- Closes the open rear end of a small indicator-lamp box that stands on a warm servo, about 50 °C.
- Datum: the box's lower edge at its open end. The end is 21 mm wide and 20.7 mm high, with 2 mm radii on the upper corners. Side walls are 2 mm, and the room inside is 17 mm wide.
- A circuit board crosses the room, its underside 12.4 mm up. Four 1 mm wires, side by side, leave at the bottom centre.
- The right side wall, seen from behind, has two 2.5 mm holes, 2.7 mm in from the open end, 3.2 and 8.2 mm up.
- A brace stands 7.2 mm behind the open end. The lid must go in and out past it, with the box in place, and no screwdriver fits there.
- No load but handling. Yearly need: 5.

With 7.2 mm behind the box, the lid can't be screwed from the rear. It is held from the side instead, by two tapping screws through the box's wall into a lug on the lid.

The plate is 1.8 mm thick and follows the box's outline. Its lugs go 5 mm into the box. Together that is 6.8 mm, so the lid can be drawn straight back until the lugs are free, then lifted out.

There are two lugs, each 5.1 mm wide, with a 6.6 mm gap between them for the wires. They fit the room with 0.1 mm of play a side and stop 1.4 mm below the board. The lug on the screw side has two 1.9 mm pilots. A notch of 6 × 4.5 mm lets the wires out.

PETG stands the servo's warmth. The lid prints flat with its lugs up, without support.

The part in CadQuery (millimetres):

```python
"""Lamp lid.

x counts rearward from the box's open end and z is up, with the box's lower edge at z = 11.8. Seen from behind, +y is to the right.
"""

import cadquery as cq

SERVO_NOSE = 11.5
TAPPING_PILOT = 1.9
PRINT_PLAY = 0.3
LEAD_IN = 0.5
BOX_W = 21
BOX_TOP = 32.5
BOX_WALL = 2
BOX_R = 2
LID_T = 1.8
BOX_BOTTOM = SERVO_NOSE + PRINT_PLAY
RAIL_Y = 3.3
WIRE_NOTCH = (6, 4.5)
LID_LUG, LID_LUG_TOP, LID_PLAY = 5, 22.8, 0.1
LID_SCREWS = [(-2.7, z) for z in (15, 20)]  # x from the box's open end, and z; on the +y side
UP = (True, True, False)
FORWARD_UP = (False, True, False)

lid = (
    cq.Workplane("XY", origin=(0, 0, BOX_BOTTOM))
    .box(LID_T, BOX_W, BOX_TOP - BOX_BOTTOM, centered=FORWARD_UP)
    .edges("|X and >Z")
    .fillet(BOX_R)
)

# for the wires
notch = cq.Workplane("XY", origin=(0, 0, BOX_BOTTOM)).box(2 * LID_T, *WIRE_NOTCH, centered=UP)
lid = lid.cut(notch)

# two lugs that enter the box under the board
height = LID_LUG_TOP - BOX_BOTTOM - PRINT_PLAY
lug_base = cq.Workplane("XY", origin=(-LID_LUG, 0, BOX_BOTTOM + PRINT_PLAY))
lugs = (
    lug_base.box(LID_LUG, BOX_W - 2 * (BOX_WALL + LID_PLAY), height, centered=FORWARD_UP)
    .cut(
        cq.Workplane("XY", origin=(-LID_LUG, 0, BOX_BOTTOM + PRINT_PLAY))
        .box(LID_LUG, 2 * RAIL_Y, height, centered=FORWARD_UP)
    )
    .edges("|Z and <X")
    .chamfer(LEAD_IN)
)
lid = lid.union(lugs)

screw_holes = (
    cq.Workplane("XZ", origin=(0, BOX_W / 2, 0))
    .pushPoints(LID_SCREWS)
    .circle(TAPPING_PILOT / 2)
    .extrude(BOX_W / 2)
)
lid = lid.cut(screw_holes)

result = lid
```
